Between a pump's slurry and its oil chamber, rotary seals run on a 90 mm sleeve. Design the housing that carries them.

- Seals: five, each 90 × 110 × 12 mm, slipped in from the oil side. A retaining ring, 138 mm outside, 94 mm inside and 3 mm thick, holds them on that side by six M5 screws on a 125 mm circle.
- A V-ring on the sleeve, 106 mm across and 9 mm high, wipes the slurry side.
- The oil chamber has a 140 mm bore. On its slurry side is a recess 202 mm across and 20 mm deep, whose floor has six M10 threads on a 170 mm circle and a 146 × 4 mm O-ring.
- A plate covers the recess, so nothing may stand out of it.
- Oil side: 80 mm free above the recess floor.
- Pressure from the slurry: up to 7 bar.
- 20 a year.

Slurry reaches this part, so it is 304 stainless. It is turned, with spigot and seal bore cut in one chucking, because the seals must run true to the chamber.

The flange sits on the slurry side, so pressure pushes it onto its O-ring. It is 200 mm across and 18 mm thick, 2 mm less than the recess is deep. The screw heads are sunk 11 mm.

The 139.94 mm spigot fits the chamber's bore. Inside, a 110 mm seat runs 60 mm deep, exactly five seals, down to a shoulder with a 94 mm bore.

Pressure drives the seals toward the oil. Over their ring area, 3,140 mm² × 0.7 MPa = 2.2 kN, which six M5 threads in the end face share through the retaining ring. Spigot and ring stay within the 80 mm.

On the slurry side a recess of 112 × 10 mm houses the V-ring, whose lip runs on its floor.

The model, in build123d:

```python
"""Seal housing. z = 0 is the flange's slurry face, z runs toward the oil, and the recess floor lies at z = 18."""

import math
from build123d import *

EDGE = 1
CLEAR = {3: 3.4, 4: 4.5, 5: 5.5, 6: 6.6, 8: 9, 10: 11, 12: 13.5, 14: 15.5, 16: 17.5, 20: 22}  # holes for bolts
SEAL, SEAL_BOLTS_R, SEAL_FLANGE_R, SEAL_BODY_R, SEAL_FLANGE_T = (90, 110, 12), 85, 100, 70, 18
SEAL_HOUSING_L = SEAL_FLANGE_T + 5 * SEAL[2]
SEAL_RETAINER_R = 62.5
X, Y, Z = Vector(1, 0, 0), Vector(0, 1, 0), Vector(0, 0, 1)
HANGING = (Align.CENTER, Align.CENTER, Align.MAX)


def polar(radius, angle):
    return radius * math.cos(math.radians(angle)), radius * math.sin(math.radians(angle))


def circle_of(radius, count, start=0):
    return [polar(radius, start + k * 360 / count) for k in range(count)]


def at(x=0, y=0, z=0, up=Z, along=None):
    """A place whose z axis points up and whose x axis points along."""
    along = along or (Y if abs(Vector(up).X) > 0.9 else X)
    return Plane((x, y, z), along, up).location


def holes(d, points):
    """Holes right through, along z."""
    with Locations(*points):
        Cylinder(d / 2, 4000, mode=Mode.SUBTRACT)


def blind(d, depth, places):
    """Flat-bottomed holes, each down the z axis of its place."""
    with Locations(*places):
        Cylinder(d / 2, depth, align=HANGING, mode=Mode.SUBTRACT)


def drilled(d, depth, places):
    """Blind holes that end in the drill's point."""
    blind(d, depth, places)
    with Locations(*[place * Pos(0, 0, -depth) for place in places]):
        Cone(0, d / 2, 0.3 * d, align=HANGING, mode=Mode.SUBTRACT)


PITCH = {3: 0.5, 4: 0.7, 5: 0.8, 6: 1, 8: 1.25, 10: 1.5, 12: 1.75, 14: 2, 16: 2, 18: 2.5, 20: 2.5, 24: 3}


def tapped(d, depth, places):
    """Blind threads, with the tap drill two pitches deeper."""
    blind(d, depth, places)
    drilled(d - PITCH[d], depth + 2 * PITCH[d], places)


def broken(profile, edge):
    """A counter-clockwise (r, z) outline with a lead-in chamfer on each square outer corner."""
    out = []
    for a, b, c in zip(profile[-1:] + profile[:-1], profile, profile[1:] + profile[:1]):
        u, v = Vector(b) - Vector(a), Vector(c) - Vector(b)
        square = u.X * u.Y == 0 and v.X * v.Y == 0 and u.cross(v).Z > 0 and b[0] > 0 and min(u.length, v.length) > 2 * edge
        out += [tuple(Vector(b) - u.normalized() * edge)[:2], tuple(Vector(b) + v.normalized() * edge)[:2]] if square and edge else [b]
    return out


def turned(profile, edge=0):
    """Revolves an (r, z) outline about z."""
    with BuildPart() as body:
        with BuildSketch(Plane.XZ):
            Polygon(*broken(profile, edge), align=None)
        revolve(axis=Axis.Z)
    return body.part


SEAL_BOLTS = circle_of(SEAL_BOLTS_R, 6)
SEAL_HOUSING = [(SEAL[1] / 2 + 1, 0), (SEAL_FLANGE_R, 0), (SEAL_FLANGE_R, SEAL_FLANGE_T), (SEAL_BODY_R - 0.03, SEAL_FLANGE_T),
                (SEAL_BODY_R - 0.03, SEAL_HOUSING_L), (SEAL[1] / 2, SEAL_HOUSING_L), (SEAL[1] / 2, SEAL_FLANGE_T), (SEAL[0] / 2 + 2, SEAL_FLANGE_T),
                (SEAL[0] / 2 + 2, 10), (SEAL[1] / 2 + 1, 10)]
SINK = (18, 11)  # counterbore for an M10 socket screw
SEAL_RETAINER_SCREWS = circle_of(SEAL_RETAINER_R, 6, 30)
SEAL_RETAINER_THREADS = (5, 12, [at(x, y, SEAL_HOUSING_L) for x, y in SEAL_RETAINER_SCREWS])

with BuildPart() as housing:
    add(turned(SEAL_HOUSING, EDGE))
    holes(CLEAR[10], SEAL_BOLTS)
    blind(*SINK, [at(x, y, 0, -Z) for x, y in SEAL_BOLTS])
    tapped(*SEAL_RETAINER_THREADS)

result = housing.part
```
